This is the front of a palletizing cell's control cabinet. It closes three sides and carries the air and signal fittings.

Datums: front face, mid-plane and deck. The cabinet is 330 mm wide with 25 mm chamfered front corners. Side panels start 187 mm behind the front, with 18 mm flanges turned inward. The roof's underside is 893 mm up.

- M5 deck cleats: both sides, 85 mm back, 16 up.
- On the front, door side negative (across/up): M5 at -50/413, -50/327 and -20/495; M14 fittings at ±90/148, ±90/195 and -123.5/365; M20 sockets at 110/50 and 70/35.
- On the side opposite the door: a 148 x 792 mm hatch, centred 103 back and 455 up. Its eight M4 clinch nuts need 5.4 mm holes, ±66 across, ±118.75 and ±356.25 up.

An air tank stands 13 mm behind the front face. Hands will touch the edges; our deburring drum stops at 300 mm. 300 a year.

One folded sheet can form the front, both chamfers and both sides, so there is no upright seam ahead of the side panels. I use 2 mm DC01, laser cut with all its holes in the flat, then folded six times: four 45° bends for the chamfers and two square ones for the rear returns.

The returns are 18 mm deep, matching the side panels' flanges, so the two can be spot welded face to face out of sight. They also stiffen the long free edges.

Behind the hatch I open 116 x 760 mm with 10 mm corners. That leaves a 16 mm land all round, with the nut holes in its middle. Fittings get 14.3 and 20.3 mm holes, M5 screws 5.5 mm.

The sheet stands 893 mm high, too long for the drum. Its edges are therefore brushed to a 0.3 mm break while it is still flat, and it is powder coated with the welded shell.

The part in CadQuery (millimetres):

```python
"""Cabinet nose, drawn where it stands in the cell: x runs to the rear, y away from the door's side and z up.
The origin lies on the floor in the mid-plane, 315 behind the front face and 125 below the deck."""

import cadquery as cq

EDGE_BREAK = 0.3  # on cut edges that a hand meets, where the piece is too large for the tumbler
CLEAR = {3: 3.4, 4: 4.5, 5: 5.5, 6: 6.6, 8: 9, 10: 11, 12: 13.5, 16: 17.5}
DECK_Z = 125
NOSE_X = -315
NOSE_CHAMFER = 25
CABINET_HALF = 165
ROOF_Z = 1020
SEAMS = (-128, 78)
SHEET = 2
RETURN = 18
HATCH, HATCH_AT, HATCH_RIM = (116, 760), (-212, 580), 16  # in the nose's far side, for chain, tank, fittings and guide
CLEAT = 25
CLEAT_X = (-230, 128, 620)
AIR_Y = (-20, -80)
AIR_Z = 490
AIR_BODY = 53
AIR_ELBOW_AT = 17
PRESSURE_SWITCH_AT = (-20, 620)  # y and z of its screw in the nose
BULKHEADS = [(y, z) for y in (-90, 90) for z in (273, 320)] + [(AIR_Y[1] - AIR_BODY / 2 - AIR_ELBOW_AT, AIR_Z)]  # four spares, and the way in from the lubricator
GUARD_SOCKETS = ((110, 175), (70, 160))  # for the site's area scanner or light curtain, and for a pendant with stop button and enabling switch

WALL_TOP = ROOF_Z - SHEET
HEIGHT = WALL_TOP - DECK_Z
CLEAT_Z = DECK_Z + CLEAT - 9
AIR_SCREWS = [(sum(AIR_Y) / 2, AIR_Z + z) for z in (48, -38)]
CLINCH_HOLE = 5.4  # self-clinching nut M4
LIP_Y = CABINET_HALF - RETURN


def is_cut(edge):
    """Whether an edge of the bent sheet lies along its top, its bottom or the end of a return."""
    at = edge.Center()
    on_rim = abs(at.z - (DECK_Z + WALL_TOP) / 2) > HEIGHT / 2 - 0.01
    on_lip = abs(abs(at.y) - LIP_Y) < 0.01
    return (on_rim or on_lip) and abs(edge.Length() - SHEET) > 0.01


# bent sheet, open to the rear between its returns
half = [
    (SEAMS[0], -CABINET_HALF),
    (NOSE_X + NOSE_CHAMFER, -CABINET_HALF),
    (NOSE_X, NOSE_CHAMFER - CABINET_HALF),
]
nose = (
    cq.Workplane("XY", origin=(0, 0, DECK_Z))
    .polyline(half + [(x, -y) for x, y in reversed(half)])
    .close()
    .extrude(HEIGHT)
    .edges("|Z")
    .fillet(2 * SHEET)
    .faces("<Z or >Z")
    .shell(-SHEET)
)
opening = (
    cq.Workplane("XY", origin=(SEAMS[0] - SHEET / 2, 0, DECK_Z - 1))
    .rect(2 * SHEET, 2 * LIP_Y)
    .extrude(HEIGHT + 2)
)
nose = nose.cut(opening).edges().filter(is_cut).chamfer(EDGE_BREAK)

# hatch
hatch_plane = cq.Workplane("XZ", origin=(HATCH_AT[0], CABINET_HALF, HATCH_AT[1]))
hatch = hatch_plane.rect(*HATCH).extrude(2 * SHEET).edges("|Y").fillet(10)
around_hatch = cq.selectors.BoxSelector(
    (HATCH_AT[0] - HATCH[0] / 2 - 1, CABINET_HALF - SHEET - 1, HATCH_AT[1] - HATCH[1] / 2 - 1),
    (HATCH_AT[0] + HATCH[0] / 2 + 1, CABINET_HALF + 1, HATCH_AT[1] + HATCH[1] / 2 + 1),
)
nose = (
    nose.cut(hatch)
    .edges(around_hatch)
    .filter(lambda edge: abs(edge.Length() - SHEET) > 0.01)
    .chamfer(EDGE_BREAK)
)

# holes in the sides
cleat_holes = (
    cq.Workplane("XZ", origin=(CLEAT_X[0], 0, CLEAT_Z))
    .circle(CLEAR[5] / 2)
    .extrude(CABINET_HALF + 1, both=True)
)
hatch_screws = (
    hatch_plane.rarray(HATCH[0] + HATCH_RIM, HATCH[1] / 3.2, 2, 4)
    .circle(CLINCH_HOLE / 2)
    .extrude(SHEET + 0.5)
)
nose = nose.cut(cleat_holes).cut(hatch_screws)

# holes in the front
for points, d in (
    ([PRESSURE_SWITCH_AT, *AIR_SCREWS], CLEAR[5]),
    (BULKHEADS, 14.3),
    (GUARD_SOCKETS, 20.3),
):
    nose = nose.cut(
        cq.Workplane("YZ", origin=(NOSE_X, 0, 0))
        .pushPoints(points)
        .circle(d / 2)
        .extrude(SHEET + 0.5)
    )

result = nose
```
